- One of a pair that grips the lower yoke of a transformer core, front and rear, and passes the weight to two rails.
- Datum: middle of the yoke's length, its lower edge, and the lined yoke face.
- Yoke: 286 long, 80 high. M10 bolts join the pair past its ends, 158 each side, 30 up.
- Rails below: top faces 8 under the datum; M10 bolts 233 each side, 25 out from the face.
- Tie rods above, to the clamps of the upper yoke: M10, 233 each side, 25 out, lower ends 50 up; a nut above and below the ledge holds each.
- Coil supports above: six blocks, 16 wide, standing 68 up, at 17, 103 and 189 each side.
- Terminal brackets: M8, 240 each side, 30 up.
- Earth joint: M6 on the underside, at the middle, 25 out.
- Load: half of 117 kg at rest; in a short circuit an estimated 4.5 kN downward, shared by the blocks.
- Room: cabinet walls 571 apart.
- 4,000 a year.

The clamp needs a flat face to the yoke, a ledge for the blocks above and a seat for the rails below. A channel with its back to the core gives all three from one sheet. The levels of rails and blocks set its height at 76; the flanges are 44 wide and the length is 510.

It is 3.42 mm S235, laser-cut flat with its holes and folded twice, then powder-coated with the rail seats and earth point masked.

Bending in a short circuit: six loads of 750 N between supports 466 apart give 0.29 kN m at the middle. At the earth hole the channel's section modulus is about 11,100 mm³, so the stress is about 26 MPa, small beside the steel's 235.

The 11 mm holes at 233 go through both flanges. The 6.6 mm earth hole is in the lower flange only. Apart from it the channel is symmetrical, so one piece serves front and rear.

The part in build123d (millimetres):

```python
"""Core clamp, drawn upside down: the earth hole, on the underside in use, is in the upper flange here.

The origin is on the back of the web, at the middle of its length and height; in use that is 30 above the yoke's lower edge.
"""

from build123d import *

PLATE, PLATE_R = 3.42, 3.5  # sheet thickness and inside bend radius
M5 = 5
M6 = 6
M8 = 8
M10 = 10
CLEAR = {M5: 5.5, M6: 6.6, M8: 9, M10: 11}
CHANNEL_X, CHANNEL_FLANGE, GAUGE = 208, 44, 25  # from the middle to the back of a rail's web; flange width and hole line of clamp and rails
BOLT_X = CHANNEL_X + GAUGE
CLAMP_L, CLAMP_H, CLAMP_BOLT_X = 510, 76, 158
BRACKET_BOLT_X = 240


def folded(points, thickness, radius, left=1.0):
    """Section of bent sheet along the points, with that share of its thickness on their left, and that inside radius."""
    line = [Vector(*p) for p in points]
    ways = [(b - a).normalized() for a, b in zip(line, line[1:])]
    normals = [Vector(-w.Y, w.X) for w in ways]
    mitres = [normals[0], *((a + b) / (1 + a.dot(b)) for a, b in zip(normals, normals[1:])), normals[-1]]
    right_face = [p - m * thickness * (1 - left) for p, m in zip(line, mitres)]
    left_face = [p + m * thickness * left for p, m in zip(line, mitres)]
    with BuildSketch() as section:
        Polygon(*right_face, *left_face[::-1], align=None)
        for on_right, on_left, a, b in zip(right_face[1:], left_face[1:], ways, ways[1:]):
            inner, outer = (on_left, on_right) if a.cross(b).Z > 0 else (on_right, on_left)
            fillet(section.vertices().sort_by_distance(inner)[0], radius)
            fillet(section.vertices().sort_by_distance(outer)[0], radius + thickness)
    return section.sketch


def channel(low, high, flange, thickness=PLATE, radius=PLATE_R):
    """Section of a channel with the back of its web on the upright axis."""
    return folded([(flange, high), (0, high), (0, low), (flange, low)], thickness, radius)


def clamp_channel():
    with BuildPart() as clamp:
        with BuildSketch(Plane.YZ):
            add(channel(-CLAMP_H / 2, CLAMP_H / 2, CHANNEL_FLANGE))
        extrude(amount=CLAMP_L / 2, both=True)
        with BuildSketch(Plane.XZ):
            for x, d in ((CLAMP_BOLT_X, CLEAR[M10]), (BRACKET_BOLT_X, CLEAR[M8])):
                with GridLocations(2 * x, 0, 2, 1):
                    Circle(d / 2)
        extrude(amount=-PLATE, mode=Mode.SUBTRACT)
        with BuildSketch():  # through both flanges: tie rods and rail bolts
            with Locations((-BOLT_X, GAUGE), (BOLT_X, GAUGE)):
                Circle(CLEAR[M10] / 2)
        extrude(amount=CLAMP_H / 2, both=True, mode=Mode.SUBTRACT)
    return clamp.part


with BuildPart() as clamp:
    add(clamp_channel())
    with Locations((0, GAUGE, CLAMP_H / 2)):  # earth bolt
        Hole(CLEAR[M6] / 2, PLATE)

result = clamp.part
```
